In a quadcopter's rear bay, 20 mm high, one carrier has to hold a capacitor, a buzzer and a radio receiver, and keep two 5 mm battery leads off bare metal. Take the midpoint between its two 2 mm screws as datum, on the floor. The screws come up through the floor 12.75 mm to each side and reach 5 mm in.

The capacitor (12.5 x 20 mm) lies fore and aft, 19 mm left and 10.5 up, its rear end 4.3 aft. The buzzer (12 mm across) stands 15.5 left, 14.3 aft; the receiver (14 x 24 mm) lies 16 right, 15.3 aft. Metal arm roots leave a 10 mm gap on the centreline, 40 to 44 aft, for the leads; ahead of it their posts stand 17 mm apart at 34 aft, closing to 13 at 40. A strap passes 2.7 mm ahead of the screws. Side panels leave 27 mm each side as far as 10 aft, and 24 at 29 aft. Vibration is constant. 500 a year.

Three small components and a cable guide would otherwise need four brackets, so I join them on one 1.6 mm floor, sintered in PA12. Nylon insulates, which is the point of the guide.

The leads won't fit side by side in a 10 mm gap once it is lined. I stack them. Two walls, 1.2 mm thick and 9.6 mm over the outside, leave 7.2 mm between them and rise 19.8 mm, nearly to the deck. They run from 36 to 46 mm aft, past both ends of the 10 mm gap. The posts start 2 mm ahead of the walls, but there they stand nearly 5 mm outside the leads.

The capacitor is bonded into a ring 7.5 mm long round its rear end. The rest reaches forward over the strap, which can still be threaded beneath. The buzzer sits in a cup 6 mm high, and the receiver is taped to the flat floor, so it can be changed.

Two posts, 6.5 mm high with 1.7 mm pilot holes, take thread-forming screws.

The model, in build123d:

```python
"""Cradle. Carries the capacitor, the buzzer and the receiver; its two walls keep the battery leads off the truss roots.

The origin lies 62.75 mm ahead of the midpoint between the screws and 5 mm below the bay's floor; +x is right, +y ahead, +z up."""

from build123d import *

PAD_T = 2
BOTTOM_T = 3
BAY_H = 20
FLOOR_Z = PAD_T + BOTTOM_T
PAD_Y = 50
PANEL_H = BAY_H - 0.2
VIDEO_PITCH = 25.5
CAP_AT = (-19, -47, 15.5)
CAP_D = 12.5
CAP_RING = 7.5
BUZZER_AT, BUZZER_D, BUZZER_H = (-15.5, -77), 12, 9.5
CRADLE_EDGE, CRADLE_T = [(26.8, -60.5), (26.8, -66), (24.5, -74), (23, -92), (4.8, -95)], 1.6  # behind the rear strap
GUIDE_Y, GUIDE_W, GUIDE_WALL = (-99, -108.5), 9.6, 1.2  # lines the gap between the rear truss roots
PILOT_D = 1.7  # for 2 mm thread-forming screws
GLUE_GAP = 0.15
BASE = (Align.CENTER, Align.CENTER, Align.MIN)
SIDES = (1, -1)


def both_sides(points):
    return [(side * x, y) for side in SIDES for x, y in points]


def symmetric(half):
    """The closed outline of a right half."""
    return [*half, *[(-x, y) for x, y in reversed(half)]]


def facing(points):
    """An outline's points, anticlockwise."""
    area = sum(a[0] * b[1] - b[0] * a[1] for a, b in zip(points, [*points[1:], points[0]]))
    return list(points) if area > 0 else list(reversed(points))


def outline(points, mode=Mode.ADD):
    return Polygon(*facing(points), align=None, mode=mode)


def along(point, way):
    """The place of a screw or other round part whose +z points that way."""
    return Location(Plane(origin=tuple(point), z_dir=tuple(way)))


CRADLE_SCREWS = both_sides([(VIDEO_PITCH / 2, -PAD_Y - VIDEO_PITCH / 2)])

(x, _, z), front, ring = CAP_AT, CRADLE_EDGE[0][1], CAP_D / 2 + 1.55
with BuildPart() as part:
    with BuildSketch(Plane.XY.offset(FLOOR_Z)):
        outline(symmetric([*CRADLE_EDGE, (GUIDE_W / 2, GUIDE_Y[1])]))
    extrude(amount=CRADLE_T)
    with BuildSketch(Plane.XY.offset(FLOOR_Z)):
        with Locations(*both_sides([((GUIDE_W - GUIDE_WALL) / 2, sum(GUIDE_Y) / 2)])):
            RectangleRounded(GUIDE_WALL, GUIDE_Y[0] - GUIDE_Y[1], GUIDE_WALL / 2 - 0.05)
    extrude(amount=PANEL_H)
    with BuildSketch(Plane.XZ.offset(-front)) as upright:
        with Locations((x, FLOOR_Z)):
            Rectangle(2 * ring, z + ring - FLOOR_Z, align=(Align.CENTER, Align.MIN))
        chamfer(upright.vertices().group_by(Axis.Y)[-1], 4.5)
    extrude(amount=CAP_RING)
    with Locations((*BUZZER_AT, FLOOR_Z)):
        Cylinder(BUZZER_D / 2 + 1.3, 6, align=BASE)
    with Locations(*[(*point, FLOOR_Z) for point in CRADLE_SCREWS]):
        Cylinder(2.25, 6.5, align=BASE)
        Cylinder(PILOT_D / 2, 5.5, align=BASE, mode=Mode.SUBTRACT)
    with Locations(along((x, front, z), (0, 1, 0))):
        Hole(CAP_D / 2 + GLUE_GAP, CAP_RING)
    with Locations((*BUZZER_AT, FLOOR_Z + CRADLE_T)):
        Cylinder(BUZZER_D / 2 + GLUE_GAP, BUZZER_H, align=BASE, mode=Mode.SUBTRACT)

result = part.part
```
